Customers open this lid to change a drone's batteries, several times a day, in sun and pesticide mist.

Datum: the deck's top at the body's centre; sizes in mm. The lid covers a fixed shell, a ball of 152.6 radius centred 9.5 above the deck, with a 1.4 thick foot flange. The shell's opening is 186 (x) by 208 (y) in plan, with 20 corner radii. A foam strip 1.5 high runs round it, reaching 4.5 outside the edge; it should be squeezed to 1.0. M5 thumb screws go into the deck at (0, ±169), where ears 80 wide reach to y ±181.

A satellite antenna 32 across stands inside, up to 151 high, and must receive through the lid. Folded propellers hang down to 224. Spray must run off outside the opening. Two hundred a year.

The antenna rules out metal, and the sun favours ASA. At 200 a year a vacuum-formed skin is right: one mould, then a router trims it. The skin is 1.4 mm thick.

Its inside is a ball of 153.6 mm radius about the shell's own centre. That leaves 1.0 mm all over the ball, which squeezes the foam strip by a third. Below the ball the skirt has 4° of draft, so the forming comes off its mould.

The lid is a band from front to back. Its feet are 78 wide, to sit on the 80 mm ears, and each has a 5.5 mm hole for the thumb screw. From there the edges lean out by 37°, so the band widens over the opening. Even at the opening's corners it laps about 5 mm past the foam, and spray drips onto the shell outside the seal.

The top is 164.5 above the deck, well under the folded propellers.

The model, in build123d:

```python
"""Canopy. The lid of the battery bay. It laps over the shell, so that spray runs off.

z = 0 is the underside of its feet, which rest on the shell's flange, 1.4 above the deck.
"""

import math
from build123d import *

def sin(angle): return math.sin(math.radians(angle))


def cos(angle): return math.cos(math.radians(angle))


def tan(angle): return math.tan(math.radians(angle))


CLEAR = {3: 3.4, 4: 4.5, 5: 5.5, 6: 6.6}  # clearance holes
DECK_EAR = (80, 181)
DOME_R, DOME_RISE, DOME_DRAFT, SKIN, DOME_FOOT = 155, 9.5, 4, 1.4, 3
CANOPY_FOOT, CANOPY_FLARE, THUMB_Y = 39, 37, 169  # half width at the foot, and the lean of its edges


def outline(*points):
    """A face from its corners, whichever way they run."""
    turning = sum(a[0] * b[1] - b[0] * a[1] for a, b in zip(points, points[1:] + points[:1]))
    return Polygon(*(points if turning > 0 else points[::-1]), align=None, mode=Mode.PRIVATE)


THUMB_HOLES = [(0, -THUMB_Y), (0, THUMB_Y)]


def dome(radius, foot, base, centre, reach=270):
    """A ball on a drafted skirt that runs out, over a fillet, into a flat flange at the height base."""
    rim = radius / cos(DOME_DRAFT) + (centre - base) * tan(DOME_DRAFT)
    run = foot * tan(45 - DOME_DRAFT / 2)
    with BuildPart(mode=Mode.PRIVATE) as form:
        with BuildSketch(Plane.XZ):
            with BuildLine():
                waist = (radius * cos(DOME_DRAFT), centre + radius * sin(DOME_DRAFT))
                heel = (rim - run * sin(DOME_DRAFT), base + run * cos(DOME_DRAFT))
                RadiusArc((0, centre + radius), waist, radius)
                Line(waist, heel)
                RadiusArc(heel, (rim + run, base), -foot)
                Polyline((rim + run, base), (reach, base), (reach, -10), (0, -10), (0, centre + radius))
            make_face()
        revolve(axis=Axis.Z)
    return form.part


CANOPY_FORM = (DOME_R - SKIN, DOME_FOOT, 0, DOME_RISE - SKIN)


def dome_skin(radius, foot, base, centre):
    return dome(radius + SKIN, foot - SKIN, base + SKIN, centre, 260) - dome(radius, foot, base, centre)


top = CANOPY_FOOT + 2 * DOME_R * tan(CANOPY_FLARE)
with BuildPart() as canopy:
    add(dome_skin(*CANOPY_FORM))
    with BuildSketch(Plane.XZ):
        add(outline((-CANOPY_FOOT, 0), (CANOPY_FOOT, 0), (top, 2 * DOME_R), (-top, 2 * DOME_R)))
    extrude(amount=DECK_EAR[1], both=True, mode=Mode.INTERSECT)
    with Locations(*THUMB_HOLES):
        Cylinder(CLEAR[5] / 2, 10, mode=Mode.SUBTRACT)

result = canopy.part
```
